A positioner's swinging upright is a welded box, and it needs cross ribs at the height of its hub's edges, 146 mm above and below the tilt axis.

Inside, the box is 95 mm from front plate to back plate and 326 mm between its side walls. Take the front plate's inner face and the middle of the width as datum. Two cables, 13 and 15 mm thick, run down the box 47 mm from the front plate, 12 mm to each side of the middle. They pass the lower rib and must not chafe.

The cradle's moment loads each rib with 30 kN, square to the front plate and spread along its width. Two in each machine, 120 a year.

Each rib has to tie front, back and side walls together, so it fills the box: 95 x 326 mm, welded to all four.

The cables take up 38 mm side by side. A rubber grommet with a 42 mm bore clears them and sits in a 52 mm hole, centred 47 mm from the front plate. Only the lower rib needs it. I cut it in both, so that there is one piece to make and no wrong one to weld in.

The hole is the weak spot. There the moment is 30 kN x 326 mm / 8 = 1.2 kN m. At 10 mm thick the section modulus left is about 12,600 mm³, which gives 97 MPa. That is safe in S235, laser-cut.

The part in FreeCAD (millimetres):

```python
"""Upright rib. x counts from the table's axis, so the front plate's inner face lies at x = 765; y = 0 is the middle of the width."""

import FreeCAD as App
import Part
from FreeCAD import Vector

HARNESS_HIGH = 58
UPRIGHT_X = (755, 870)
UPRIGHT_HALF = 173
UPRIGHT_WALL = 10
RIB_GROMMET = (42, 52, UPRIGHT_WALL)

UPRIGHT_INSIDE = (UPRIGHT_X[0] + UPRIGHT_WALL, UPRIGHT_X[1] - UPRIGHT_WALL)
CRADLE_DROP = UPRIGHT_X[1] - HARNESS_HIGH  # where the lines run down the upright
thickness = UPRIGHT_WALL
half = UPRIGHT_HALF - UPRIGHT_WALL

plate = Part.makeBox(UPRIGHT_INSIDE[1] - UPRIGHT_INSIDE[0], 2 * half, thickness, Vector(UPRIGHT_INSIDE[0], -half, 0))
window = Part.makeCylinder(RIB_GROMMET[1] / 2, thickness + 2, Vector(CRADLE_DROP, 0, -1))

result = plate.cut(window)
Part.show(result)
```
